Each string of the guitar crosses the bridge on its own small block, whose place along the string sets where the sounding length ends. The block slides on the floor of a pocket, 8.8 mm wide and 9.8 mm long. The floor is the datum.

An M2.5 x 0.45 screw runs along the middle of the pocket, 2.5 mm above the floor, and moves the block; a clip on it takes up the 0.6 mm nearest the fingerboard. We want at least 4.5 mm of travel.

The string's underside must be carried about 9.4 mm above the floor and must not wander sideways. It rises from behind at about 15° and leaves toward the fingerboard falling at about 2°, pressing down with some 23 N. Strings are steel, 0.25 to 1.17 mm thick, and the same block should serve all six.

Sweat drips on it. Yearly need: 30,000.

Six alike per guitar make a die worthwhile: the saddle is cast in zinc with its notch, then drilled, tapped M2.5 and plated.

It is 4 mm long at the foot. The pocket's 9.8 mm less the clip's 0.6 and the block's 4 leaves 5.2 mm of travel. It is 8 mm wide, with 0.4 mm free on each side, so it slides but cannot turn with the screw. One degree of draft narrows it upward.

The block is 10.1 mm high, with a V-notch 0.7 mm deep, which puts the notch's floor at 9.4 mm. The 90° V centres thin and thick strings alike.

The top is flat for about 1.3 mm from the front, and then falls at 50°. The string rises at only 15°, so it touches nothing behind the notch and leaves cleanly at the front edge.

CAD program (CadQuery, mm):

```python
"""Saddle."""

import math

import cadquery as cq

DRAFT = 1
SADDLE_W, SADDLE_T, SADDLE_H, SADDLE_AXIS, SADDLE_RIDGE, NOTCH = 8, 4, 10.1, 2.5, 1.5, 0.7
FINE_D = 2.5


def saddle_casting():
    saddle = (
        cq.Workplane("XY")
        .moveTo(0, -SADDLE_T / 2)
        .rect(SADDLE_W, SADDLE_T)
        .extrude(SADDLE_H, taper=DRAFT)
    )
    slope_drop = (SADDLE_T - SADDLE_RIDGE) * math.tan(math.radians(50))
    slope = (
        cq.Workplane("YZ")
        .polyline([
            (-SADDLE_RIDGE, SADDLE_H),
            (-SADDLE_T, SADDLE_H),
            (-SADDLE_T, SADDLE_H - slope_drop),
        ])
        .close()
        .extrude(SADDLE_W, both=True)
    )
    notch = (
        cq.Workplane("XZ")
        .polyline([
            (0, SADDLE_H - NOTCH),
            (2 * NOTCH, SADDLE_H + NOTCH),
            (-2 * NOTCH, SADDLE_H + NOTCH),
        ])
        .close()
        .extrude(1.5 * SADDLE_T, both=True)
    )
    return saddle.cut(slope).cut(notch)


bore = (
    cq.Workplane("XZ", origin=(0, 0, SADDLE_AXIS))
    .circle(FINE_D / 2)
    .extrude(1.5 * SADDLE_T, both=True)
)
saddle = saddle_casting().cut(bore)

result = saddle
```
